This finger draws a tape cartridge out of its slot by the notch in its left side, and pushes it back in. A partner does the same on the right. 5,000 a year, indoors.

Datum: the upright shaft's axis; height 0 is 3.5 mm above the cartridge's underside.

1. Shaft: 3 mm, with a notch at heights 8.3 to 16.4 whose flat, on the cartridge's side, lies 1.0 mm from the axis. A full-round collar, 1.3 mm high, is below it. A bearing begins at 16.5.
2. The shaft turns 10.4° outward to let go.
3. Cartridge: side face 2.5 mm inward, near face 18 mm ahead. The notch is 32 to 38 mm ahead, 4.75 mm deep and 8.7 mm high about height 2.
4. Pull 10 N in the notch; push 10 N on the near face with the finger open.
5. The tray's wall is 6.7 mm outward at its nearest. A 5.5 mm driver hole passes it, 2.7 mm behind the axis at height 11.
6. The finger must come off forwards, with the shaft in place.

It has to hook, push and come off its shaft, so I mould all three functions in one piece of PA6-GF30.

The hook is 3 mm thick and 4 mm high and enters the notch by 3.7 mm. Shut, it stands 0.8 mm from the near wall, and it keeps at least that distance as it swings in. Open, it clears the cartridge by 2.4 mm. The arm beside it is 1.9 mm thick; 10 N acting 3.6 mm off its middle gives about 16 MPa.

A heel reaches 9.5 mm inward and 16.5 mm ahead. Turned by 10.4°, its corner comes to 18 mm, where it meets the cartridge's near face.

The rear is a fork, open backwards, that slides onto the shaft's notch. Its 2.5 mm slot bears on the flat and carries the torque; the collar below keeps it from dropping. A 2.2 mm screw just behind the shaft, in line with the driver hole, draws the fork shut.

The model, in CadQuery:

```python
"""Left finger."""

import math
import cadquery as cq

DRAFT = 0.6
LEAD_IN = 0.3
PILOT_D = 1.75
CLEAR_D = 2.4
FINGER_Z, HOOK_H = (13.5, 29.8), 4
HEEL_X, HEEL_Y, HOOK_X, HOOK_Y, HOOK_T, HOOK_CHAMFER = -9.5, -16.5, -6.2, -32.8, 3, 0.6
FINGER_OUTLINE = [(-1.9, 0), (-1.9, HOOK_Y - 0.3), (HOOK_X + HOOK_CHAMFER, HOOK_Y), (HOOK_X, HOOK_Y - HOOK_CHAMFER), (HOOK_X, HOOK_Y - HOOK_T + HOOK_CHAMFER),
                  (HOOK_X + HOOK_CHAMFER, HOOK_Y - HOOK_T), (-0.9, HOOK_Y - HOOK_T), (-0.1, HOOK_Y - 1.6), (2.1, 0)]
HEEL_OUTLINE = [(HEEL_X, HEEL_Y), (-1, HEEL_Y), (-1, HEEL_Y + 3.5), (HEEL_X, HEEL_Y + 2)]
SHAFT_D = 3
SHAFT_FLAT = 2.5
SHAFT_GRIP = (8, 4.3)
FINGER_BOSS_D = 6.4
FORK_Z, FORK_L, FORK_NUT_X = FINGER_Z[1] - SHAFT_GRIP[0], 5.2, 7
FINGER_SCREW_AT = (2.7, 24.5)


def prism(points, start, end):
    """Extrudes an outline from one level to another; draft narrows it toward the end."""
    base = cq.Wire.makePolygon([cq.Vector(x, y, start) for x, y in points], close=True)
    narrowed = base.offset2D(-(end - start) * math.tan(math.radians(DRAFT)), "intersection")[0]
    top = narrowed.moved(cq.Location((0, 0, end - start)))
    return cq.Workplane(obj=cq.Solid.makeLoft([base, top], True))


def corners(u, v):
    return [(u[0], v[0]), (u[1], v[0]), (u[1], v[1]), (u[0], v[1])]


def about(middle, width):
    return middle - width / 2, middle + width / 2


def finger_relief():
    """The room under a finger's fork, for the shaft's collar."""
    rise = FORK_Z - FINGER_Z[0]
    return (
        cq.Workplane("YZ")
        .polyline([(-SHAFT_D - 0.5 - rise / 2, 0), (-SHAFT_D - 0.5, rise), (FORK_L + 2, rise), (FORK_L + 2, 0)])
        .close()
        .extrude(12, both=True)
    )


side = -1

height, fork, (screw_y, screw_z) = FINGER_Z[1] - FINGER_Z[0], FORK_Z - FINGER_Z[0], FINGER_SCREW_AT
r, cheek = SHAFT_D / 2, FINGER_BOSS_D / 2
flat, screw = SHAFT_FLAT - r, [(screw_y, screw_z - FINGER_Z[0])]

above_hook = (
    cq.Workplane("YZ")
    .polyline([(HOOK_Y + 11, height), (HOOK_Y + 1.5, HOOK_H), (HOOK_Y - 4, HOOK_H), (HOOK_Y - 4, height)])
    .close()
    .extrude(8, both=True)
)

shaft_slot = (
    cq.Workplane("XY", origin=(0, 0, fork))
    .polyline([(-r, -r), (flat, -r), (flat, FORK_L - 0.6), (flat + LEAD_IN, FORK_L), (-r - LEAD_IN, FORK_L), (-r, FORK_L - 0.6)])
    .close()
    .extrude(height - fork)
    .edges("|Z").edges("<Y").edges("<X").fillet(r - 0.1)
    .edges("|Z").edges("<Y").edges(">X").fillet(0.5)
)

clearance = cq.Workplane("YZ").pushPoints(screw).circle(CLEAR_D / 2).extrude(side * cheek)
pilot = cq.Workplane("YZ").pushPoints(screw).circle(PILOT_D / 2).extrude(-side * FORK_NUT_X)

result = (
    prism([(side * x, y) for x, y in reversed(FINGER_OUTLINE)], 0, height - 0.5)
    .cut(above_hook)
    .union(prism([(side * x, y) for x, y in reversed(HEEL_OUTLINE)], 0, height - 3))
    .cut(finger_relief())
    .union(prism([(-2, -cheek), (2, -cheek), (cheek, -1.5), (cheek, FORK_L), (-cheek, FORK_L), (-cheek, -1.5)], fork, height))
    .union(prism(corners((0, -side * FORK_NUT_X), about(screw_y, 4.4)), fork, screw[0][1] + 2.3))
    .cut(shaft_slot)
    .cut(clearance)
    .cut(pilot)
)
```
